A cabinet of about 2,000 kg stands on a welded base. This member closes one end of it and passes the load from the long beams to the legs.

Measured from the member's middle:
- Two long beams, 100 x 100, butt against its inner face, centred 547 to the front and to the rear. Top and bottom faces are flush, and its ends are flush with the beams' outer faces.
- Two legs, 100 square, stand under it, centred at 500 front and rear.
- A 3 mm sheet sill lies on top, held by two M6 screws from above, 400 front and rear and 35 outward of the centre line.
- On an uneven floor two legs may carry everything: 10 kN each.
- Dry, dusty hall; 120 a year.

The long beams and legs are 100 wide and must meet this member flush, so I take the same section: S235 box tube, 100 x 100 x 4, sawn square to 1,194. It needs no forming. Where faces are flush, the weld fills the groove along the rounded corner.

The load is mild. Each leg stands 47 mm inward of the long beam's centre line, so 10 kN bends the tube with 470 N m. Its section modulus of 45,300 mm³ keeps that to 10 MPa. The legs also stand 50 mm outward of the joints, which twists the tube with 500 N m, or 7 MPa.

The sill's screws need threads in a 4 mm wall that can't be reached from behind. Two 9 mm holes in the top wall take M6 blind rivet nuts, set after coating. The holes are drilled in a jig, and the bottom wall stays whole where the legs are welded on.

CAD program (CadQuery, mm):

```python
"""End beam."""

import cadquery as cq

RIVET_HOLE = {4: 6, 5: 7, 6: 9}  # blind rivet nuts carry every thread in a thin wall
DEPTH = 1200
MID_Y = DEPTH / 2
FRAME_T = 3
SILL_SCREWS = [(1580, 200), (1580, 1000)]
BASE_TUBE = (100, 100, 4, 8)
FOOT_X = 1545


def box_tube(w, h, wall, r, length):
    bore = (
        cq.Workplane("XY")
        .box(w - 2 * wall, length, h - 2 * wall)
        .edges("|Y")
        .fillet(r - wall)
    )
    return cq.Workplane("XY").box(w, length, h).edges("|Y").fillet(r).cut(bore)


screw_holes = (
    cq.Workplane("XY")
    .pushPoints([(x - FOOT_X, y - MID_Y) for x, y in SILL_SCREWS])
    .circle(RIVET_HOLE[6] / 2)
    .extrude(BASE_TUBE[1] / 2)
)

result = box_tube(*BASE_TUBE, DEPTH - 2 * FRAME_T).cut(screw_holes)
```
